Our pool robot must sink wheels down, so it needs ballast low in the tub: two pieces, one near each end, each weighing at least 1 N under water. That makes 40,000 pieces a year.

The same piece has a second job. Next to it lies an inlet flap on two 4 mm pivots, which rest in slots open at the top. Take the pivot line as datum. The bearings are 4 mm wide, centred 83 mm either side of the middle, and their tops lie 2.2 mm above the pivot line. The ballast must keep the pivots in. It must also stop the 2 mm thick flap when it has swung up 70 degrees.

Two posts for 4.2 mm screws stand 72 mm either side of the middle, 12 mm behind the pivot line, level with the bearings' tops. Length available is 200 mm. The water is chlorinated or salt.

The piece needs weight, a straight edge and two holes, so a flat bar does everything. I take 316 stainless, which stands pool water, sawn to 180 mm from 20 x 5 mm bar and drilled in a jig. Its volume of 17.8 cm³ weighs 143 g, or 1.2 N under water.

At 180 mm long it passes over both bearings, whose outer faces are 170 mm apart. The front edge decides the rest. For a flap face 1 mm from the pivot line to meet it at 70 degrees, 2.2 mm up, the edge must lie (1 - 2.2 cos 70°) / sin 70° = 0.26 mm behind that line. There it still covers almost half of each pivot, so the flap can't lift out.

The two 4.6 mm holes therefore sit 11.7 mm from the front edge, slightly off the bar's middle. The bar must go in the right way round.

CAD program (FreeCAD, mm):

```python
"""Trim weight. It rights the sinking robot; its edge keeps the flap's pivots in their bearings and stops the open flap.

y counts from the robot's middle, so the pivot line lies at y = 98, and "behind" it is toward y = 0.
The bar is drawn with its underside, which rests on the bearings' tops, at z = 0; INLET_Z, PIVOT_Z and EAR_TOP are heights above the pool's floor.
"""

import math
import FreeCAD as App
import Part
from FreeCAD import Vector

INLET_Z = (14, 42)
PIVOT_Y, PIVOT_D, INLET_FLAP_T, INLET_OPEN = 98, 4, 2, 70
WEIGHT = (180, 20, 5)
WEIGHT_SCREW = (72, 86)
BIG = (4.2, 3.3, 4.6, 9)
BOTH = (1, -1)
PIVOT_Z = INLET_Z[1] + INLET_FLAP_T / 2
EAR_TOP = PIVOT_Z + PIVOT_D / 2 + 0.2


def sin(angle):
    return math.sin(math.radians(angle))


def cos(angle):
    return math.cos(math.radians(angle))


WEIGHT_EDGE_Y = PIVOT_Y + ((EAR_TOP - PIVOT_Z) * cos(INLET_OPEN) - INLET_FLAP_T / 2) / sin(INLET_OPEN)  # the open flap leans on it

weight = Part.makeBox(*WEIGHT, Vector(-WEIGHT[0] / 2, WEIGHT_EDGE_Y - WEIGHT[1], 0))
for i in BOTH:
    weight = weight.cut(Part.makeCylinder(BIG[2] / 2, WEIGHT[2] + 2, Vector(i * WEIGHT_SCREW[0], WEIGHT_SCREW[1], -1)))

result = weight
Part.show(result)
```
